This plate carries one track's gear motor on a slope mower. We need 800 a year, one pattern for both sides. Datum: sprocket axis, x forward, z up.

- The gearbox bolts to the inboard face: nose 66 diameter, four M10 on a 96 circle at 32°, 122°, 212° and 302°. Its face spans radius 62 round the datum and radius 52 round (34, 149); reach round it.
- A 44 boss, 11 proud, sits at (6, 124) on the left machine side and (49, 114) on the right. A 22 oil plug, 8 proud, takes roughly the other place.
- Welded on: a 4 mm side wall butting at x 131, z -120 to 57; outboard, the track beam's roof at z -106; inboard, a 40 x 80 tube centred at (-125, -4) and a 30 mm rail at z 51, behind x -80.
- The track runs 13 outboard of the inboard face.

Load: 175 N m, and 2 kN across the shaft 88 outboard.

The 2 kN at 88 mm puts 176 N m of bending into the plate on top of the drive torque. I make it 8 mm S235, eight times as stiff as the 4 mm wall beside it, and it still clears the track by 5 mm.

It is a flat laser-cut blank, so pilot, bolt holes and outline come from one cut and stay true to each other. The 66.5 mm pilot hole centres the gearbox, and four 11 mm holes take its bolts.

An arch rises to z 203, so the plate's outline reaches round the gearbox's face, whose top lies at z 201; an arch to z 198 would leave 3 mm of it bare. Boss and oil plug change places from side to side, so one window, 93 x 60 mm with 25 mm corners, centred at (27.5, 119), clears both arrangements and keeps the plate unhanded. It clears the boss by 3 mm on both sides of the machine and lies 7 mm inside the face. A window of 146 x 79 mm in the middle of the arch would open past the face by up to 25 mm in front and 16 mm behind, and the track could throw mud through these gaps. Between the window and the pilot hole 56 mm of steel remains. The lower part runs back to x -145 to take the tube and the rail.

CAD program (CadQuery, mm):

```python
"""Drive plate, in side view: x forward, y up (the brief's z), with the sprocket axis at (-280, 292)."""

import cadquery as cq

CLEAR = {3: 3.4, 4: 4.5, 5: 5.5, 6: 6.6, 8: 9, 10: 11, 12: 13.5, 20: 20.5}  # clearance holes
DRIVE_PLATE_T = 8
WALL_LOW = 172
WALL_TOP = 349
WALL_SEAM = -149
WALL_REAR = -425
ARCH_X, ARCH_HALF, ARCH_CROWN, ARCH_SHOULDER, ARCH_TOP = -250, 147, 52, 411, 495
WINDOW_X, WINDOW_W, WINDOW_LOW, WINDOW_TOP, WINDOW_R = -252.5, 93, 381, 441, 25  # inside the gearbox's face, which closes it
SPROCKET = (-280, 292)
SPROCKET_TURN = 77
GEAR_LEAN = SPROCKET_TURN
NOSE_D = 66
GEARBOX_PCD = 96


def outline(corners, thickness):
    """A plate through corners (x, y) or (x, y, radius)."""
    body = cq.Workplane("XY").polyline([c[:2] for c in corners]).close().extrude(thickness)
    for x, y, radius in (c for c in corners if len(c) > 2):
        body = body.edges("|Z").edges(cq.selectors.NearestToPointSelector((x, y, thickness / 2))).fillet(radius)
    return body


front, rear = ARCH_X + ARCH_HALF, ARCH_X - ARCH_HALF
plate = outline([(WALL_REAR, WALL_LOW, 10), (WALL_SEAM, WALL_LOW), (WALL_SEAM, WALL_TOP), (front, WALL_TOP), (front, ARCH_SHOULDER, 20),
                 (ARCH_X + ARCH_CROWN, ARCH_TOP, 20), (ARCH_X - ARCH_CROWN, ARCH_TOP, 20), (rear, ARCH_SHOULDER, 20), (rear, WALL_TOP, 5),
                 (WALL_REAR, WALL_TOP, 5)], DRIVE_PLATE_T)

window = (
    cq.Workplane("XY", origin=(WINDOW_X, (WINDOW_LOW + WINDOW_TOP) / 2, 0))
    .rect(WINDOW_W, WINDOW_TOP - WINDOW_LOW)
    .extrude(DRIVE_PLATE_T)
    .edges("|Z")
    .fillet(WINDOW_R)
)

# pilot and bolts of the gearbox
gearbox = (
    cq.Workplane("XY", origin=(*SPROCKET, 0))
    .circle(NOSE_D / 2 + 0.25)
    .polarArray(GEARBOX_PCD / 2, GEAR_LEAN + 45, 360, 4)
    .circle(CLEAR[10] / 2)
    .extrude(DRIVE_PLATE_T)
)

result = plate.cut(window).cut(gearbox)
```
